Dust on an encoder's glass disc blots out its lines, so the gap round the disc needs a wall. It stands between a round metal plate and a circuit board, both 47 mm across and 4.9 mm apart. Three posts join them on a 19.6 mm radius, each about 4.7 mm thick at the plate. The posts alone must set the board's height. Wires pass just outside the 47 mm, and the place runs near 100 °C. 20,000 a year.

If the wall touched the board it would lift it off the posts and spoil the optical gap, so I make the ring 4.8 mm high and leave 0.1 mm. A slit that narrow stops the coarse dust, and the motor's own cover keeps out the rest.

At the foot the ring is 47 mm outside and 44 mm inside. That leaves a wall of 1.5 mm and lets it drop over the three posts with a few hundredths to spare, so they also centre it while its glue sets.

It is moulded in PBT with 30% glass, which keeps its shape at 100 °C. Both faces have one degree of draft from the foot, where the mould parts.

The part in CadQuery (millimetres):

```python
"""Dust ring. Closes the room round the disc. It fits over the posts and stops just short of the board."""

from math import radians, tan
import cadquery as cq

ENCODER_D = 47
ENCODER_BEARING = (12, 21, 5)
ENCODER_BEARINGS_AT = (2, 8.5)
DISC_AT = 16
DISC_T = 1
SCANNER_T = 0.9
SCANNER_GAP = 0.5
DUST_RING_T = 1.5


def lean(depth, draft):
    return depth * tan(radians(draft))


ENCODER_TOP = ENCODER_BEARINGS_AT[1] + ENCODER_BEARING[2]
POST_TOP = DISC_AT + DISC_T + SCANNER_GAP + SCANNER_T

outside, inside, height = ENCODER_D / 2, ENCODER_D / 2 - DUST_RING_T, POST_TOP - ENCODER_TOP - 0.1
ring = (
    cq.Workplane("XZ")
    .polyline([(inside, 0), (outside, 0), (outside - lean(height, 1), height), (inside + lean(height, 1), height)])
    .close()
    .revolve(360, (0, 0, 0), (0, 1, 0))
)

result = ring
```
